- Keeps loose cables off a belt inside a robot's elbow, and holds the cable bundle that enters the forearm. Positions are sideways and up from the driven pulley's axis, seen on the guard's seat.
- Seat: two lugs with M4 threads at (54, 16) and (30, 51). The belt pulley ends 9.5 mm in front of it.
- A 26 mm cable tube on the axis sticks out 4 mm behind the seat.
- The motor's plate lies in the same plane. Its edge is at −17 beside the pulley and at 2 higher up, and it moves 2 mm either way to tighten the belt.
- Other cables come through a round 28 mm window at (52, 43).
- Four leads, an 11 mm bundle, need holding about 30 mm behind the seat, in line with the tube. Their P-clip takes an M4 screw.
- Fitted after the belt is tight. 400 a year.

Since the belt is fitted and tightened first, the guard has to go on over a tube that is already there. A slot 44 mm high, open toward the motor, clears the 26 mm tube by about 9 mm above and below.

It is 2 mm DC01, laser cut and zinc plated. The edge beside the motor's plate keeps more than 2.5 mm away from it, so the plate can still move its 2 mm. A 15 mm radius cut out of the outer edge follows the cable window with 1 mm to spare.

The bundle needs a support that stands well off the plate. I bend a tab, 25 mm wide, out of the slot's closed end, so the support is part of the same blank. It rises 37 mm and has an M4 thread 29 mm up for the clip. The clip holds the bundle level with the tube's axis but 8 mm to the side of it. That misses the brief: the leads have to come back those 8 mm in the 20 mm between clip and tube. An 8 mm spacer between the tab and the clip must be added to bring the bundle into line; clip, spacer and tab are then 11.5 mm thick, so the screw becomes an M4 × 12. The thread has only about three turns, enough for a clip that carries four leads. Two M4 screws hold the guard.

The model, in OpenSCAD:

```openscad
// Belt guard. x is sideways and y up, with the pulley's axis at (0, 115); z = 0 is the seat, and the tab rises along z.

$fn = 96;

ELBOW_UP = 115;
M4_CLEAR = 4.5;
J4_CLIP_REACH = 13;  // screw to bundle
J4_CLIP_M = 4;  // the screw
HUB_FAR = 88;
FITTING_AT = [-104, 158];
BREAKOUT = 14;
// the other cables bend to the rear in a cast duct, which ends in the round window
LEAD_BEND = 22;
LEAD_WINDOW_D = 28;
LEAD_WINDOW = [HUB_FAR - BREAKOUT - LEAD_BEND, FITTING_AT[1]];
GUARD_OUTLINE = [[-14, 81], [32, 81], [44, 94], [44, 119], [62, 124], [62, 137], [35, 175], [5, 180], [5, 163], [-14, 147]];
GUARD_LUGS = [[54, 131], [30, 166]];
// its slot round the tube, and the tab bent out of this for the leads' clip
GUARD_SLOT = 22;
GUARD_TAB_Y = 19;
GUARD_TAB = [-6, 19];
GUARD_TAB_L = 33;
GUARD_CLIP_OUT = 29;
SHEET_T = 2;
BEND_R = 2;

CORNER_R = 3;
SLOT_R = 1;
outer = BEND_R + SHEET_T;
eps = 0.01;


// Rounds the outer and the inner corners alike.
module rounded(r) {
    offset(r = r) offset(r = -2 * r) offset(delta = r) children();
}


// Without its tab.
module belt_guard_flat() {
    difference() {
        rounded(CORNER_R) polygon(GUARD_OUTLINE);
        translate([GUARD_TAB_Y + SHEET_T - 60, ELBOW_UP - GUARD_SLOT])
            offset(r = SLOT_R) offset(delta = -SLOT_R)
                square([60, 2 * GUARD_SLOT]);
        for (p = GUARD_LUGS)
            translate(p) circle(d = M4_CLEAR);
        translate(LEAD_WINDOW) circle(d = LEAD_WINDOW_D + 2);
    }
}


// The tab's section: x is sideways, y is out of the sheet.
module tab_section() {
    // the root, which runs on into the sheet
    translate([GUARD_TAB_Y, 0]) square([2 * SHEET_T, SHEET_T]);
    translate([GUARD_TAB_Y, outer])
        intersection() {
            difference() {
                circle(outer);
                circle(BEND_R);
            }
            translate([-outer, -outer]) square(outer);
        }
    translate([GUARD_TAB_Y - outer, outer]) square([SHEET_T, GUARD_TAB_L]);
}


module tab() {
    difference() {
        translate([0, ELBOW_UP + GUARD_TAB[1], 0])
            rotate([90, 0, 0])
                linear_extrude(GUARD_TAB[1] - GUARD_TAB[0])
                    tab_section();
        // the clip's tapped hole
        translate([GUARD_TAB_Y - outer - eps, ELBOW_UP + J4_CLIP_REACH, GUARD_CLIP_OUT])
            rotate([0, 90, 0])
                cylinder(d = J4_CLIP_M, h = SHEET_T + 2 * eps);
    }
}


union() {
    linear_extrude(SHEET_T) belt_guard_flat();
    tab();
}
```
